Needed: 3,000 a year of the second side plate of a welded steel arm that carries a robot's front castor and swings on a 12 mm pin. Taking the pin's axis as datum, the arm's 4 mm top plate has its underside 42 mm up, starts right above the pin, runs forward and extends to both sides of this piece; there it butts against another lever, 44 mm above the pin, while the castor pushes up with 300 N, up to 123 mm ahead as it swivels. The pin turns in a pressed bush of 14 mm outside diameter; the castor's own plate begins 64 mm ahead under the top plate, its 75 mm wheel can point back with its centre 79 mm ahead and 20.5 mm below the pin, and a fixed steel foot 17 mm below the pin, reaching 34 mm ahead, must catch the arm when the castor hangs free.

The top plate runs on past this piece on both sides, so it cannot be a bent edge of that plate. It is a separate flat cheek, laser cut from 4 mm mild steel and MIG welded under the plate.

The castor's moment is met by the butt joint: 300 × 123 / 44 = 840 N along the plate. The pin returns it together with the 300 N, 890 N in all. The castor stands nearly in line with this cheek, so it may get all of that: on a 12 mm pin over 4 mm of cheek, about 19 MPa, still light for a lined bush. The 14 mm seat is reamed after welding, in line with the arm's other cheek, and has a 0.5 mm lead-in on both faces.

The edge follows the neighbours. A 13 mm radius round the pin stays 4 mm above the foot. A toe 30 mm ahead and 11 mm below the pin lands on that foot when the castor hangs. From there the edge slopes up, about 8 mm clear of the wheel pointing back. The cheek ends 61 mm ahead, just before the castor's plate.

The part in CadQuery (millimetres):

```python
"""Arm cheek. The castor arm's second cheek, which lies too near the first to be bent; a 4 mm MIG fillet joins it under the top plate.
x = 0 is the middle of its thickness, y points forward and z up; the pin's axis lies at y = 74, z = 58."""

import cadquery as cq

SHEET = 4
FRONT_Y = 175
FRONT_H = 100
PIVOT_Y = 74
PIVOT_Z = 58
BUSH_D = 14
LEAD_IN = 0.5
BOSS_R = 13
ARM_CHEEK_END = FRONT_Y - 40
ARM_TOE = (104, 47, 3)  # it lands on the fixed steel foot when the castor hangs free


def arm_keel(top):
    """The outline of the castor arm's cheeks, from their top edge back round the pin to the toe."""
    return [(PIVOT_Y, top), (PIVOT_Y, FRONT_H - SHEET - 2), (PIVOT_Y - BOSS_R, 72, 10), (PIVOT_Y - BOSS_R, PIVOT_Z - BOSS_R, BOSS_R), ARM_TOE]


# a third number rounds that corner
outline = [*arm_keel(FRONT_H), (ARM_CHEEK_END, 90, 6), (ARM_CHEEK_END, FRONT_H)]

cheek = (
    cq.Workplane("YZ")
    .workplane(offset=-SHEET / 2)
    .polyline([p[:2] for p in outline])
    .close()
    .extrude(SHEET)
)

# H7, reamed in line with its fellow
cheek = (
    cheek.faces(">X")
    .workplane(origin=(SHEET / 2, PIVOT_Y, PIVOT_Z))
    .hole(BUSH_D)
    .edges("%CIRCLE")
    .chamfer(LEAD_IN)
)

for y, z, *radius in outline:
    if radius:
        cheek = cheek.edges(cq.selectors.NearestToPointSelector((0, y, z))).fillet(radius[0])

result = cheek
```
